Design the piece that fills the space between a flat steel shank and the oval handle tube of hedge shears, so that the joint has no play.

All distances run back from the piece's front end. The shank is 18 mm wide and 4 mm thick plus a paint coat, and ends at 72.5 mm. The tube's bore is a 25 × 17 mm oval with extrusion tolerance, its wall is 1.5 mm, and its end must come to rest at 1.5 mm. An M4 screw passes up through tube and insert at 9 mm into the tapped shank, so the holes must line up without adjustment. A collar with a 27.9 × 19.9 mm bore surrounds the front end.

At a hand force of 200 N the tube pushes sideways, across the 18 mm width, with about 475 N at its mouth and 675 N near the shank's end. Water can get in. 100,000 a year.

The side load runs across the shank's width, so I put the material there: two rails along its edges, joined by seven narrow bridges alternately above and below the flat. Because they alternate, each mould half reaches through the other's windows and forms the shank's seat without a slide. The material is PA6, which is tough enough to be wedged in hard.

The rails are slightly smaller than the bore. Ten round ribs stand 0.3 mm over it across the oval and crush as the tube goes on, which takes up the extrusion's tolerance. Their rear ends taper to lead the tube in.

Two stops line up the screw holes: a 3 mm floor rests on the shank's end, and a 1.5 mm rim stops the tube. The screw passes through a 4.8 mm hole in the widest bridge, 8 mm long, so that the clamping has solid material under it.

The model, in FreeCAD:

```python
"""Tube insert. Two ribbed rails along the shank's edges, tied by bridges. Its floor stops on the shank's end."""

from math import cos, pi, radians, sin, tan
import FreeCAD as App
import Part
from FreeCAD import Vector

DRAFT, BORE_DRAFT, INSIDE_R, TIGHT = 1, 0.55, 0.5, 0.1  # of the mouldings
TANG_T = 4
SHANK_W = 18
SHANK_L = 100
BUMPER_L = 25
COLLAR_WALL = 2.5
TUBE_W = 28
TUBE_H = 20
TUBE_WALL = 1.5
INSERT_RIM, INSERT_FLOOR, LEAD_IN, COAT_ROOM = 1.5, 3, 0.8, 0.15
BRIDGES = [(0, -2.5, 1), (-5, -13, -1), (-21, -24.5, 1), (-36, -39.5, -1), (-48, -51.5, 1), (-60, -63.5, -1),
           (-66, -69.5, 1)]  # front, back, and above or below the shank; the screw clamps the wide one
RIB_R, RIB_TIP_R, RIB_LEAD = 1.5, 1, 2.5  # crush ribs
INSERT_RIBS = [side + turn for side in (0, 180) for turn in range(-36, 37, 18)]  # by their angle on the oval
INSERT_TIGHT, RIB_ROOM = 0.3, 0.3  # ribs over and rails under the tube's bore; the shank's coat adds 0.12
SCREW_X = -11.5
SCREW_HOLE = 4.8
SHANK_IN = SHANK_L - BUMPER_L - COLLAR_WALL


def crush_ribs(wide, high, turns, x0, x1):
    """Round ribs with their centres on an oval; their ends taper beyond x1, to lead the tube in."""
    along = Vector(x1 - x0, 0, 0)
    rib = Part.makeCylinder(RIB_R, abs(x1 - x0), Vector(x0, 0, 0), along).fuse(
        Part.makeCone(RIB_R, RIB_TIP_R, RIB_LEAD, Vector(x1, 0, 0), along)
    )
    ribs = []
    for turn in turns:
        centre = Vector(0, wide / 2 * cos(radians(turn)), high / 2 * sin(radians(turn)))
        # the seam faces the middle of the oval
        ribs.append(rib.rotated(Vector(0, 0, 0), Vector(1, 0, 0), turn - 90).translated(centre))
    return ribs


def channel_outline(z):
    """Outline of the shank's channel at height z; it widens away from the middle."""
    x, y = SHANK_IN - INSIDE_R, (SHANK_W - TIGHT / 2) / 2 - INSIDE_R
    corners = Part.makePolygon([Vector(-x, -y, 0), Vector(x, -y, 0), Vector(x, y, 0), Vector(-x, y, 0),
                                Vector(-x, -y, 0)])
    outline = corners.makeOffset2D(INSIDE_R + abs(z) * tan(radians(BORE_DRAFT))).Wires[0]
    return outline.translated(Vector(0, 0, z))


wide, high, sunk = TUBE_W - 2 * TUBE_WALL, TUBE_H - 2 * TUBE_WALL, 2 * RIB_R - INSERT_TIGHT
seat, lean = (TANG_T + COAT_ROOM) / 2, high / 2 * tan(radians(DRAFT))
ribs = crush_ribs(wide - sunk, high - sunk, INSERT_RIBS, 0, LEAD_IN - SHANK_IN)

channel = Part.makeLoft([channel_outline(z) for z in (-TUBE_H, 0, TUBE_H)], True, True)
for front, back, side in BRIDGES:
    points = [(back, side * seat), (front - 2 * LEAD_IN, side * seat), (front, side * (seat + LEAD_IN)),
              (front - lean, side * TUBE_H / 2), (back + lean, side * TUBE_H / 2)]
    profile = Part.makePolygon([Vector(x, -TUBE_W, z) for x, z in points + points[:1]])
    bridge = Part.Face(profile).extrude(Vector(0, 2 * TUBE_W, 0))
    channel = channel.cut(bridge)

# the rim's seam is at the bottom, where the channel opens it
rim_oval = Part.Ellipse(Vector(0, TUBE_W / 2 - INSIDE_R, 0), Vector(0, 0, TUBE_H / 2 - INSIDE_R), Vector(0, 0, 0))
rim = Part.Face(Part.Wire(rim_oval.toShape(-pi / 2, 3 * pi / 2))).extrude(Vector(-INSERT_RIM, 0, 0))
screw_hole = Part.makeCone(
    SCREW_HOLE / 2,
    SCREW_HOLE / 2 + TUBE_H * tan(radians(DRAFT)),
    TUBE_H,
    Vector(SCREW_X + COLLAR_WALL, 0, 0),
    Vector(0, 0, -1),
)

oval = Part.Ellipse(Vector(0, (wide - RIB_ROOM) / 2, 0), Vector(0, 0, high / 2), Vector(0, 0, 0))
part = Part.Face(Part.Wire(oval.toShape())).extrude(Vector(-SHANK_IN - INSERT_FLOOR, 0, 0))
end_edges = [edge for edge in part.Edges if edge.BoundBox.XMax < -SHANK_IN]
part = part.makeChamfer(LEAD_IN, end_edges)
part = part.multiFuse(ribs + [rim])
part = part.cut(channel).cut(screw_hole).removeSplitter()

result = part
Part.show(result)
```
